- Common earth point in an outdoor transformer's wiring compartment: it joins the supply earth (16 mm²), the load earth (35 mm²) and the neutral bond (35 mm² copper). 300 a year.
- Fault current between these three should not have to pass through steel.
- It seats on the 18 mm flanges of three stainless studs welded to an upright sheet. From the left stud, in mm: M6 at 0, M6 at 35 right, M8 at 78 right and 5 up. The welded studs may stand slightly out of place.
- The two M6 studs take aluminium cable lugs, 18 wide, reaching 8 below the stud. Their wires come from above. A lip 4 deep on each lug hooks over a straight edge 20 above the stud, and keeps the lug from turning.
- The M8 stud takes a crimped lug with a palm 18 across.
- Damp air; the joints are retightened at service.

Stainless studs hold well but conduct poorly, so the lugs must press on one good conductor. I use a copper flat bar, 110 x 30 x 5 mm, sawn, drilled in a jig and tinned. Tin keeps the copper from corroding and suits the aluminium lugs.

The lugs set the width. Their lips need an edge 20 mm above the M6 studs, and 10 mm below covers their heels, which makes 30. At 5 mm thick the bar is deeper than the 4 mm lip, so the lip hooks fully without touching what lies behind.

The smallest section is at the M8 stud's hole: (30 - 9.5) x 5 = 102 mm². That is 2.9 times the bond's 35 mm², so the bar isn't the weak link in a fault.

The holes are 7.5 and 9.5 mm, 1.5 over their studs, to take up errors in the welding.

The part in FreeCAD (millimetres):

```python
"""Earth bar. Tinned copper under both earth lugs and the neutral bond, so that a fault's current returns through no steel.
The origin is the middle of the bar's back, which seats on the flanges; x points right and y up, and the left M6 stud stands at (-40, -5).
The constants give the places of bar and studs in the whole transformer."""

import FreeCAD as App
import Part
from FreeCAD import Vector

M6 = 6
M8 = 8
BUS_T = 5
EARTH_BAR_L, EARTH_BAR_W, EARTH_BAR_X, EARTH_BAR_Z, EARTH_HOLE_PLAY = 110, 30, -100, 105, 1.5
EARTH_STUDS, BOND_STUD = [(-140, 100), (-105, 100)], (-62, EARTH_BAR_Z)
EARTH_BAR_HOLES = [((x - EARTH_BAR_X, z - EARTH_BAR_Z), d + EARTH_HOLE_PLAY) for (x, z), d in zip((*EARTH_STUDS, BOND_STUD), (M6, M6, M8))]

bar = Part.makeBox(EARTH_BAR_L, EARTH_BAR_W, BUS_T, Vector(-EARTH_BAR_L / 2, -EARTH_BAR_W / 2, 0))
for (x, y), d in EARTH_BAR_HOLES:
    bar = bar.cut(Part.makeCylinder(d / 2, BUS_T + 2, Vector(x, y, -1)))

result = bar
Part.show(result)
```
